This is the underside of a survey drone's left outer wing panel, bonded to stringers 23 to 26 mm apart and to ribs that stand on carbon spars. With x aft from the wing root's leading edge and y outboard from the aircraft's middle, it runs from the panel joint at y = 553 to a tip cap at y = 1,218, while the leading edge sweeps from x = 0 to 60; an aileron turns about x = 175, 6.9 mm above the chord line, with a round nose of up to 7.5 mm radius, and a servo cover with 3 mm corners fills x = 100 to 158, y = 824 to 880. Air loads reach 450 Pa, the sun heats it by 30 K, and 100 are needed a year.

A large, thin, gently curved shell at 100 a year suits a formed sheet: one mould, then a router for the edges and the window. ASA stands sunlight. A 1 mm sheet draws to about 0.9 mm, and the skin weighs some 90 g.

Air pressure is small. Heat is the harder case, because carbon hardly grows: 30 K puts about 6 MPa into the skin, and the close stringers are what keep it from buckling.

The rear edge is cut at x = 171, 4 mm ahead of the hinge. There it clears the aileron's nose by at least 0.7 mm at every angle. At the joint the skin starts 0.5 mm out, so the panels never bind. In the nose it stops 0.12 mm short of the chord line, half the seam to the upper skin.

The window is 0.5 mm larger than the cover all round, with 3.5 mm corners that a small cutter can reach.

CAD program (CadQuery, mm):

```python
"""Left outer lower skin.

x runs aft from the wing root's leading edge and z up from the chord line. y runs to the right wing, so this left skin lies at negative y.
"""

import math
import cadquery as cq

BOND = 0.2  # glue line, and the play of printed seats
SEAM = 0.5  # gap between pieces that come apart
HALF_SPAN = 1250
CHORD = 224
WING_FOIL = (0.13, 0.06, 1.2)  # thickness and camber as shares of the chord, depth of the flat underside
SKIN = 0.9
JOINT_Y = 553  # the outer panel comes off here
PANEL_Y = JOINT_Y + SEAM
TIP_Y = 1218  # the tip cap begins
WING_PLAN = [(JOINT_Y, 0, CHORD), (750, 13, CHORD), (900, 24, CHORD), (1050, 37, 222), (1150, 48, 217), (TIP_Y, 60, 211)]
HINGE = (175, 6.9)
SHROUD = 4  # skins end this far ahead of a hinge, over their whole length
SHROUD_X = HINGE[0] - SHROUD
SERVO_COVER = (100, 158, 824, 880)


def between(rows, x):
    """The row of a table at x, on curves that pass through its rows and never overshoot them."""
    steps = [b[0] - a[0] for a, b in zip(rows, rows[1:])]
    rates = [[(v - u) / h for u, v in zip(a, b)] for a, b, h in zip(rows, rows[1:], steps)]
    slopes = [rates[0], *([2 * p * q / (p + q) if p * q > 0 else 0 for p, q in zip(a, b)] for a, b in zip(rates, rates[1:])), rates[-1]]
    k = sum(r[0] <= x for r in rows[1:-1])
    h, t = steps[k], (x - rows[k][0]) / steps[k]
    return [(1 + 2 * t) * (1 - t) ** 2 * a + t * (1 - t) ** 2 * h * p + t * t * (3 - 2 * t) * b + t * t * (t - 1) * h * q
            for a, b, p, q in zip(rows[k], rows[k + 1], slopes[k], slopes[k + 1])][1:]


def spaced(a, b, count):
    return [a + (b - a) * k / (count - 1) for k in range(count)]


def foil_z(u, chord):
    """Height of a four-digit section's lower face at the share u of its chord; the camber peaks at 0.4."""
    thick, camber, flat = WING_FOIL
    half = 5 * thick * (0.2969 * math.sqrt(u) - 0.126 * u - 0.3516 * u ** 2 + 0.2843 * u ** 3 - 0.1036 * u ** 4)
    mean = camber * ((0.8 * u - u * u) / 0.16 if u < 0.4 else (0.2 + 0.8 * u - u * u) / 0.36)
    # behind the nose the underside runs out flat
    return -(max((half - mean) * chord, 0) ** 3 + (flat * math.tanh(8 * u)) ** 3) ** (1 / 3)


def foil_points(lead, trail, wall):
    """Points (x, z) along the lower face of a section from its nose to its tail, a wall's thickness inside it."""
    chord, points = trail - lead, []
    for t in spaced(0, math.pi / 2, 17):
        u = 1 - math.cos(t)
        slope = math.atan2(foil_z(u + 1e-7, chord) - foil_z(u, chord), 1e-7 * chord) if t else -math.pi / 2
        fade = 1 - (2 * t / math.pi) ** 8  # the last point keeps its x
        points.append((lead + u * chord - wall * math.sin(slope) * fade, foil_z(u, chord) + wall * math.cos(slope)))
    return points


def spline(points):
    return cq.Edge.makeSpline([cq.Vector(*p) for p in points], parameters=list(range(len(points))))


def block(x0, x1, y0, y1, z0, z1):
    return cq.Workplane("XY", origin=(x0, y0, z0)).box(x1 - x0, y1 - y0, z1 - z0, centered=False)


def skin_section(y):
    """Outline of the lower skin at y."""
    outer, inner = (spline([(x, y, z) for x, z in foil_points(*between(WING_PLAN, y), wall)]) for wall in (0, SKIN))
    return cq.Wire.assembleEdges([
        outer,
        cq.Edge.makeLine(outer.endPoint(), inner.endPoint()),
        inner,
        cq.Edge.makeLine(inner.startPoint(), outer.startPoint()),
    ])


OUTER_SKIN_Y = (PANEL_Y, TIP_Y - BOND)

y0, y1 = OUTER_SKIN_Y
sections = [skin_section(y) for y in spaced(y0, y1, round((y1 - y0) / 70) + 2)]
skin = cq.Workplane(obj=cq.Solid.makeLoft(sections))

# it is trimmed half a glue line short of the chord
skin = skin.cut(block(-1, CHORD + 3, y0 - 1, y1 + 1, -0.12, 3))
skin = skin.cut(block(SHROUD_X, CHORD + 1, JOINT_Y, HALF_SPAN, -20, 30))

# The opening for the servo cover
cx0, cx1, cy0, cy1 = SERVO_COVER
window = (
    block(cx0 - SEAM, cx1 + SEAM, cy0 - SEAM, cy1 + SEAM, -40, 40)
    .edges("|Z")
    .fillet(3 + SEAM)
)
skin = skin.cut(window)

result = skin.mirror("XZ")
```
